- Closes a gear motor's can over greased gears; supports the output bush and four axle tips.
- Datum: can axis and the cover's seat, z forward.
- Can: bore Ø48.00, outside Ø50. Its rim has three notches with floors at z 0: one 11 wide at −y, and one on each side from y 11.5 to 19.5. The rim ends at z 2.4, against the host's panel, and can be deformed.
- Output bush: Ø12.04 at (0, −13), flange behind. 164 N sideways, 315 N in a jam, 20 N forward.
- Axle tips: Ø2, ending at z 0.55 with 0.15 chamfers, at (0, 0), (0, 12.4), (11.2, 5.8) and (11.37, −6.7). Up to 52 N each, 275 N in a jam.
- Three spacer legs touch z 0 at radius 23.
- Closing forces must spare the coils below; the cover earths to the can.
- Press tools here can't shave holes. 300,000 a year.

Bush and axle tips must stay in line with the gears, so one flat stamping locates them all.

- **Disc:** Ø48.08, 0.08 tight in the can. This centres the bush and earths the cover through bare metal. Galvanised sheet needs no insulating paint.
- **Tongues:** three, 0.1 narrower than the notches and standing on their floors. When the rim is staked over the cover, the can's wall takes the force. 
- **Thickness:** 1 mm, which leaves 1.4 mm of rim to push in.
- **Axle pits:** Ø2.05 and 0.6 deep, half sheared so that the cover stays closed over the grease. The dimples end at z 1.6, 0.8 short of the panel. A fifth dimple mirrors the one at (11.37, −6.7).
- **Pit pressure:** 52 / (2 × 0.4) = 65 MPa at the rating. A jam gives about 340 MPa, which may bruise a pit; to be tested.
- **Bush hole:** Ø12.00, reamed after stamping, as a plain punched hole is too rough for a 0.04 press fit.

The part in build123d (millimetres):

```python
"""Cover."""

from math import acos, atan2, cos, degrees, dist, radians, sin
from build123d import *

def polar(r, angle):
    return r * cos(radians(angle)), r * sin(radians(angle))


def heading(a, b):
    return degrees(atan2(b[1] - a[1], b[0] - a[0]))


def apex(a, from_a, b, from_b):
    """The point at these distances from a and b, on the right of the way from a to b."""
    base = dist(a, b)
    x, y = polar(from_a, heading(a, b) - degrees(acos((from_a**2 + base**2 - from_b**2) / (2 * from_a * base))))
    return a[0] + x, a[1] + y


SHEET = 1.0
RUN_PLAY = 0.1
TIP_PLAY = 0.05
PLATE_FIT = 0.08
CAN_R = 25.0
RIM_R = 25.3
NOTCH_W = 11.0
REAR_NOTCH_Y, REAR_NOTCH_W = 15.5, 8.0  # the two rear notches are cut straight across
PLATE_R = CAN_R - SHEET + PLATE_FIT / 2
MESHES = (  # module, pinion's teeth, wheel's teeth, profile shift, backlash
    (0.4, 12, 50, 0.35, 0.08), (0.4, 13, 52, 0.3, 0.08), (0.5, 10, 40, 0.42, 0.08), (0.5, 13, 39, 0.4, 0.05))
PIN_D = 2.0
CENTRES = [m * (pinion + wheel) / 2 for m, pinion, wheel, *_ in MESHES]
SHAFT_AT, FIRST_AT, THIRD_ANGLE = (0, -13.0), (0, CENTRES[0]), 29
THIRD_AT = tuple(a + b for a, b in zip(SHAFT_AT, polar(CENTRES[3], THIRD_ANGLE)))
SECOND_AT = apex(THIRD_AT, CENTRES[2], FIRST_AT, CENTRES[1])
AXLES = ((0, 0), FIRST_AT, SECOND_AT, THIRD_AT, SHAFT_AT)
DIMPLE_D, DIMPLE_H, PIT_D = 2.6, 0.6, PIN_D + TIP_PLAY
DIMPLES = (*AXLES[:4], (-THIRD_AT[0], THIRD_AT[1]))  # the last serves the trains of other speeds
BUSH_D = 12.0
UP = (Align.CENTER, Align.CENTER, Align.MIN)


def notches(play=0):
    """The rim's three notches in plan, or the cover's tongues."""
    with BuildSketch() as plan:
        with Locations((0, -CAN_R)):
            Rectangle(NOTCH_W - play, CAN_R)
        with Locations((0, REAR_NOTCH_Y)):
            Rectangle(2 * RIM_R, REAR_NOTCH_W - play)
    return plan.sketch


with BuildPart() as cover:
    with BuildSketch():
        add(notches(RUN_PLAY))
        Circle(CAN_R, mode=Mode.INTERSECT)
        Circle(PLATE_R)
        with Locations(SHAFT_AT):
            Circle(BUSH_D / 2, mode=Mode.SUBTRACT)
    extrude(amount=SHEET)
    with Locations(*DIMPLES):  # half sheared: the pits seat the pins' tips
        Cylinder(PIT_D / 2, DIMPLE_H, align=UP, mode=Mode.SUBTRACT)
        with Locations((0, 0, SHEET)):
            Cone(DIMPLE_D / 2, PIT_D / 2, DIMPLE_H, align=UP)

result = cover.part
```
